A 5 mm steel plate that carries a wire reel stands off the side of a robot's turret, leaving room for cables behind it. Four of these parts hold it at its distance.

- Distance from the machined iron pad to the back of the plate: 70 mm.
- One M8 screw, class 12.9, passes through each part, with about 29 kN of preload. The plate's holes are Ø9.
- The screws stand 58 mm apart one way and 36 mm the other.
- The plate must not work loose as the turret starts and stops.
- Workshop air with welding spatter.
- 1200 a year.

The joint stays tight only if the part carries the whole preload without yielding, so the end face sets the diameter. With a 9 mm bore for the M8 screw and 20 mm outside, less a 0.5 mm chamfer, each end bears on π/4 × (19² − 9²) = 220 mm². That is 29 000 / 220 = 132 MPa, well under the 225 MPa of S235 at this thickness. At 15 mm outside with the same chamfer the face would shrink to 90 mm² and yield.

Bright bar of 20 mm already has its finished outside. The lathe drills it, faces it to 70 mm, chamfers it and parts it off. All four need the same length, or the plate would be bent as the screws are tightened. Blackening is enough protection and adds no thickness to the faces.

The part in CadQuery (millimetres):

```python
"""Bracket spacer."""

import cadquery as cq

LEAD = 0.5
BRACKET_PAD_X = -162
BRACKET_X = -232

SPACER_PROFILE = [(4.5, 0), (9.5, 0), (10, LEAD), (10, BRACKET_PAD_X - BRACKET_X - LEAD), (9.5, BRACKET_PAD_X - BRACKET_X), (4.5, BRACKET_PAD_X - BRACKET_X)]

result = cq.Workplane("XZ").polyline(SPACER_PROFILE).close().revolve(360, (0, 0), (0, 1))
```
